A carriage passes fixed marks, and an inductive sensor on it tells the controller where it is. Design the mark. Heights count from the underside of a bed beam, distances outward from its outer face.

1. The sensor is 12 mm across, with its axis 358 mm up and its face 50 mm out. It needs steel 1 to 3 mm from its face.
2. It passes at up to 1.35 m/s and must see the mark for 40 ms.
3. A second sensor, 315 mm up with its face 60 mm out, must not see it. Stay 8 mm away.
4. A cover reaches 30 mm out. A moving bracket passes overhead at 375 mm.
5. The beam's underside has two M8 threads, 35 and 65 mm inward. At one mark, a cross tube under the beam begins 35 mm along the travel from them.
6. Setting range: 5 mm each way along the travel.
7. Quantity: 240 a year.

Steel is needed for the sensor, and the only fixing is under the beam. So the dog is one L of 6 mm S235, laser cut flat and bent once: a foot under the beam, and a 40 mm stem that rises outside the cover to a flag.

The flag's outer face stands 48 mm out, 2 mm from its sensor and 12 mm from the other. Its top is at 372 mm, 3 mm under the moving bracket.

As bent, the dog can't be trusted to keep those 2 mm. A press brake holds the angle to about half a degree, which moves the flag 358 x tan 0.5° = 3.1 mm at the sensor's height: out of its range, or into its face. The stem can't be bent where it stands: at the sensor's height it springs 2 x 235 x 358² / (3 x 210,000 x 6) = 16 mm before it yields, and the sensor is 2 mm away, the cover 12 mm. So the two slots in the foot are 16 mm wide, where 9 mm would pass the screws, and the whole dog shifts (16 - 8) / 2 = 4 mm each way across the travel.

It is first screwed on with its foot pushed right in, and its flag equally far from the cover at both ends, by a rule. At the sensor's height the flag reaches 88 mm along from the screws, so a foot turned by only 2° would bring that end 88 x sin 2° = 3.1 mm nearer the sensor. Set parallel, even a flag that leans out clears the sensor by 2 + 4 - 3.1 = 2.9 mm, and one that leans in clears the cover by 12 - 4 - 3.1 = 4.9 mm. Before the carriage passes at speed, it is brought up slowly and its drive switched off, and the foot is drawn out, with the flag kept parallel to the cover, until feelers show a gap of 1.5 to 2.5 mm. The gap is measured again with the sensor at the flag's other end, since the foot can also turn in its slots. Only a dog that is out by more than the slots allow is taken off and trued in a vice.

The flag is 120 mm long, but its upper corners are cut away. At the sensor's height 80 mm remain, which last 80 / 1,350 = 59 ms.

Along the travel, the slots let the dog shift 6 mm each way. The screws' heads are 13 mm across and would pass through them, so both screws clamp the foot through one steel plate, 40 x 60 x 4 mm with two 9 mm holes 30 mm apart. It bridges both slots wherever the dog is set. The screws are M8 x 20, which leaves 20 - 4 - 6 = 10 mm for the beam's threads. The foot is only as wide as the stem, 20 mm each side of the threads, so it stays clear of the cross tube. The flag reaches out over the tube from there.

CAD program (build123d, mm):

```python
"""Trip dog. A check mark: the controller compares the feed's encoder with its place. Past the second, the feed is held to 100 mm/s.

z = 0 on the beam's underside, but BED_Z and DOG_TOP count from the floor. y counts from the machine's middle; the beam's outer face is y = 345.
"""

from build123d import *

SHEET = 2  # covers and panels; every bend has an inside radius of one thickness
CLEAR = {3: 3.4, 4: 4.5, 5: 5.5, 6: 6.6, 8: 9, 10: 11, 12: 13.5, 16: 17.5}  # ISO 273 medium
BED_Z = 245  # underside of the beams
DOG_Y = 387
DOG_L = 120
DOG_T = 6
DOG_TOP = 617
DOG_STEM, DOG_SCREW_Y, DOG_SETTING = 40, (280, 310), 12  # a dog's foot lies under the far beam, and is set in its slots
DOG_ACROSS = 7  # the slots are so much wider than their screws need, to set the gap to the sensor; a plate bridges them
X, Y, Z = Vector(1, 0, 0), Vector(0, 1, 0), Vector(0, 0, 1)
CUT = Mode.SUBTRACT


def both(size):
    """The two ends of a size that lies about zero."""
    return (-size / 2, size / 2)


def outline(points, radius=0):
    with BuildSketch() as sketch:
        with BuildLine():
            Polyline(*points, close=True)
        make_face()
        if radius:
            fillet(sketch.vertices(), radius)
    return sketch.sketch


def slot(a, b, width):
    with BuildSketch() as sketch:
        SlotCenterPoint((Vector(a) + Vector(b)) / 2, b, width)
    return sketch.sketch


def beside(line, distance):
    """The line that runs so far to the left of this one."""
    points = [Vector(p) for p in line]
    lefts = [Z.cross(b - a).normalized() for a, b in zip(points, points[1:])]
    return [p + (m + n) * (distance / (1 + m.dot(n))) for p, m, n in zip(points, lefts[:1] + lefts, lefts + lefts[-1:])]


def folded(line, t=SHEET, radius=None):
    """Section of folded sheet; the metal lies to the left of the line."""
    near, far, radius = [Vector(p) for p in line], beside(line, t), radius or t
    with BuildSketch() as sketch:
        Polygon(*near, *far[::-1], align=None)
        for k in range(1, len(near) - 1):
            left = (near[k] - near[k - 1]).cross(near[k + 1] - near[k]).Z > 0
            for corner, r in ((near[k], radius + t * left), (far[k], radius + t * (not left))):
                fillet(sketch.vertices().sort_by_distance(corner)[0], r)
    return sketch.sketch


def along_x(section, start, end, mode=Mode.ADD):
    """A section in y and z, drawn along x."""
    extrude(Plane.YZ.offset(start) * section, end - start, dir=X, mode=mode)


def along_y(section, start, end, mode=Mode.ADD):
    """A section in x and z, drawn along y."""
    extrude(Plane.XZ.offset(-start) * section, end - start, dir=Y, mode=mode)


def along_z(section, start, end, mode=Mode.ADD):
    extrude(Plane.XY.offset(start) * section, end - start, dir=Z, mode=mode)


def dog_stem(track, top, width):
    """Rises from under the far beam to its sensor's track; z = 0 on the beam."""
    along_x(folded([(track, top - BED_Z), (track, 0), (DOG_SCREW_Y[0] - 15, 0)], DOG_T), *both(width))
    for y in DOG_SCREW_Y:
        along_z(slot(*((x, y) for x in both(DOG_SETTING)), CLEAR[8] + DOG_ACROSS), -DOG_T, 0, CUT)


height, half = DOG_TOP - BED_Z, DOG_L / 2
line = [(-half, height - 60), (half, height - 60), (half, height - 24), (half - 28, height), (0, height), (-half, height - 26)]
with BuildPart() as dog:
    dog_stem(DOG_Y, DOG_TOP - 40, DOG_STEM)
    along_y(Pos(half - DOG_STEM / 2, 0) * outline(line, 4), DOG_Y, DOG_Y + DOG_T)

result = dog.part
```
